Air that has cooled a magnetron is to go on into the furnace cavity beside it. This part is the top and outer wall of the duct that turns it. Datum in mm: the cavity wall, the magnetron's outlet face, and the top of its yoke.

- The outlet spans 24 to 104 from the wall; its fins lie 14 to 42 below the yoke's top.
- The cavity's air holes start 2.5 beyond the outlet face and end at 97.5, from 1.6 to 43.2 below the yoke's top.
- A separate floor sheet, its underside 45.8 down, is welded to this part. Its upturned edge closes the gap of 24 between wall and magnetron.
- A transformer rises to 48.8 below the yoke's top.
- Two M3 studs stand on the wall 8.7 above the yoke's top, 21.3 and 80.3 beyond the outlet.
- A lamp, body 23.4 across, hangs through the top 23.2 from the wall and 46 beyond the outlet, to shine through the holes. Its M4 screw is 22 farther from the wall.
- The magnetron's filter box stands on the yoke, 5 back from the outlet face. Its bushing reaches 9 beyond that face, from 12 above the yoke's top, and the bushing's tabs reach 17 beyond, from 16.8 above.
- It is fitted after the magnetron, sideways.
- 200 a year.

The air must turn through a right angle between outlet and holes. A triangular duct with a wall at 45 degrees does that, and its two open sides, each 105 long, cover the outlet and the whole field of holes.

I use 0.91 stainless 304, punched and bent. The slanted wall is 47 high. It goes below the fins and the lowest holes and still ends 3 above the transformer.

The top laps the yoke by 3.7 with 0.3 play. It can therefore slide in sideways after the magnetron, and little air escapes at the joint. An upright flange, 14 high, takes the two studs above the duct, where nuts are easy to reach.

The lamp hangs in a 24 hole. Its screw enters a drawn collar, which makes the thread 0.91 + 0.9 = 1.81 long, or 2.6 turns of M4. The plain sheet would give only 1.3 turns.

CAD program (CadQuery, mm):

```python
"""Air guide. Top and slanted wall of the duct from the magnetron's yoke to the cavity's air holes; the top laps the yoke.
The origin is on the top, in the mouth at the cavity wall: 1.21 above the yoke's top and 0.3 beyond the magnetron's outlet face. x points away from the wall, and z down."""

import math
import cadquery as cq

T_SKIN = 0.76
T_FRAME = 0.91
M4_D = 4
CLEAR_S = 3.4
COLLAR_H = 0.9  # drawn collars, tapped M4
TUBE_X = 47
CAVITY_W = 360
BAY_X = TUBE_X - CAVITY_W / 2 - T_SKIN  # the cavity wall's face toward the electrics
HOT_Y = 150  # middle of the magnetron, along the wall
YOKE = 80
AIR_GUIDE_W = 105
AIR_GUIDE_H = 47
AIR_GUIDE_LAP = 4
AIR_GUIDE_PLAY = 0.3
AIR_GUIDE_Y = HOT_Y + YOKE / 2 + AIR_GUIDE_PLAY
AIR_FLANGE, AIR_FLANGE_H, AIR_STUDS, AIR_STUD_RISE = (13, 88), 14, (21, 80), 7.5  # along the wall from the guide's mouth, and over its top
LAMP = (-157, 236)
LAMP_HOLE = 24
LAMP_EAR = -22
X, Y, Z = cq.Vector(1, 0, 0), cq.Vector(0, 1, 0), cq.Vector(0, 0, 1)


def flange(start, end, inward, up, height, t):
    """A square bend of inside radius t and its leg. start and end lie on the outside corner; the sheet runs inward from there and the leg up."""
    outer = 2 * t * (1 - math.sqrt(0.5))
    inner = t * (2 - math.sqrt(0.5))
    return (
        cq.Workplane(cq.Plane(start, inward, inward.cross(up)))
        .moveTo(2 * t, 0)
        .threePointArc((outer, outer), (0, 2 * t))
        .lineTo(0, height)
        .lineTo(t, height)
        .lineTo(t, 2 * t)
        .threePointArc((inner, inner), (2 * t, t))
        .close()
        .extrude((end - start).Length)
    )


t, w, lap, short = T_FRAME, AIR_GUIDE_W, AIR_GUIDE_LAP, 1.5
inward = (X + Y).normalized() * -1
start, end = cq.Vector(w - short, short, 0), cq.Vector(short, w - short, 0)
root = start + inward * (2 * t)
lamp_collar = (BAY_X - LAMP[0] - LAMP_EAR, LAMP[1] - AIR_GUIDE_Y)

guide = (
    cq.Workplane("XY")
    .polyline([(2 * t, -lap), (root.x - root.y - lap, -lap), (root.x, root.y), (2 * t, root.x + root.y - 2 * t)])
    .close()
    .extrude(t)
)
guide = guide.union(flange(start, end, inward, Z, AIR_GUIDE_H, t))
guide = guide.union(flange(*[cq.Vector(0, y, t) for y in AIR_FLANGE], X, Z * -1, AIR_FLANGE_H, t))
guide = guide.cut(
    cq.Workplane("YZ").pushPoints([(y, -AIR_STUD_RISE) for y in AIR_STUDS]).circle(CLEAR_S / 2).extrude(t)
)
guide = guide.cut(
    cq.Workplane("XY").center(*lamp_collar).moveTo(LAMP_EAR, 0).circle(LAMP_HOLE / 2).extrude(t)
)
guide = guide.union(cq.Workplane("XY").center(*lamp_collar).circle((M4_D + t) / 2).extrude(t + COLLAR_H))
guide = guide.cut(cq.Workplane("XY").center(*lamp_collar).circle(M4_D / 2).extrude(t + COLLAR_H))

result = guide
```
